Three electronic units ride on this tray under a drone's cover. Datum: body centre, y back.

The tray stands on four M3 standoffs, 15 mm high, at (±25, ±98). They stand on a plate with a round opening of 190 mm, and leads come up through that opening. The flight controller goes in the middle on a foam pad: 72 mm in x, 46 in y. The power module, 54 x 40, is centred at y 60, and the receiver, 52 x 42, at y -60. All three are stuck down with foam. Together they weigh 0.18 kg, and landings reach 3 g.

A gasket round the bay leaves y ±111 mm free. The space is dry, but the rotors shake it: they have two blades each and turn at up to 4600 rpm. Allow for leads to pass between the units. Quantity: 100 a year.

The load is small: 0.18 x 9.81 x 3 = 5 N. What matters is a flat surface that bridges the opening and does not ring with the rotors. A plain sheet of 5052, 2 mm thick, gives the flat surface without bends, and laser cutting makes it in one step, but it is too limp. Over the 196 mm between standoffs its stiffness is 48 x 70,000 x 53.3 / 196³ = 24 N/mm, and about 0.15 kg of sheet and units moves with its middle. So it rings at about 63 Hz, or at twice that if the standoffs hold its ends rigidly. The blades pass at up to 2 x 4600 / 60 = 153 Hz, so the rotors can set it ringing right under the flight controller, which senses the drone's motion.

Both long edges are therefore folded down to a depth of 10 mm over all, with an inner radius of 3 mm, from y -96 to 96; the width stays 80 mm. A notch 2 mm wide and 6 mm deep, cut in the edge just beyond each end of the folds, keeps the corners flat and untorn. The folds raise the section's second moment from 53.3 to 880 mm⁴, which makes the tray 16.5 times as stiff: 393 N/mm. With 0.16 kg moving, that lifts the 63 Hz to about 250 Hz, and the margin over the blades' 153 Hz leaves room for the sheet's own give between the folds. The price is two bends after the laser. The folds end 7 mm above the plate. The power module's supply lead passes under the edge at x -40; the wiring's designer is asked to lay it 5 mm lower there, over the opening, so that it clears the fold.

It measures 80 x 212 mm. The width covers the 72 mm controller with a margin, and the length takes in the standoffs and ends 5 mm short of the gasket at each end. Between the bends 70 mm of the width stays flat, so the controller's foam pad must be no wider than that. The corners are rounded by 10 mm so that they do not chafe leads.

Four slots of 44 x 8 mm lie across it at y ±32 and ±86. The inner two fall in the gaps between controller and neighbours, the outer two just beyond the end units, so leads can come up there without crossing a case. Four 3.4 mm holes take the screws. It is anodised black.

The part in CadQuery (millimetres):

```python
"""Electronics tray."""

import cadquery as cq

CLEAR = {3: 3.4, 4: 4.5, 5: 5.5, 6: 6.6}  # ISO 273 medium
SHELF_SIZE = (80, 212, 2)  # the electronics tray
SHELF_SCREWS = [(x, y) for x in (-25, 25) for y in (-98, 98)]
SHELF_SLOTS = (-86, -32, 32, 86)  # y of the slots for leads
SHELF_SLOT = (44, 8)
FOLD_DEPTH = 10  # over all; the long edges are folded down against ringing
FOLD_L = 192
BEND_R = 3  # inside
NOTCH = (2, 6)  # width and depth, at each end of the folds

edge, thick = SHELF_SIZE[0] / 2, SHELF_SIZE[2]
root, foot = edge - NOTCH[1], thick - FOLD_DEPTH

tray = (
    cq.Workplane("XY")
    .box(*SHELF_SIZE, centered=(True, True, False))
    .edges("|Z")
    .fillet(10)
    .faces(">Z")
    .workplane(origin=(0, 0, 0))
    .pushPoints(SHELF_SCREWS)
    .hole(CLEAR[3])
    .pushPoints([(0, y) for y in SHELF_SLOTS])
    .slot2D(*SHELF_SLOT)
    .cutThruAll()
    .pushPoints([(-edge, 0), (edge, 0)])  # room for the folds and their notches
    .rect(2 * NOTCH[1], FOLD_L + 2 * NOTCH[0])
    .cutThruAll()
)

# the folds
fold = (
    cq.Workplane("XZ")
    .moveTo(root, 0)
    .lineTo(root, thick)
    .lineTo(edge - thick - BEND_R, thick)
    .tangentArcPoint((edge, -BEND_R), relative=False)
    .lineTo(edge, foot)
    .lineTo(edge - thick, foot)
    .lineTo(edge - thick, -BEND_R)
    .tangentArcPoint((edge - thick - BEND_R, 0), relative=False)
    .close()
    .extrude(FOLD_L / 2, both=True)
)

result = tray.union(fold).union(fold.mirror("YZ"))
```
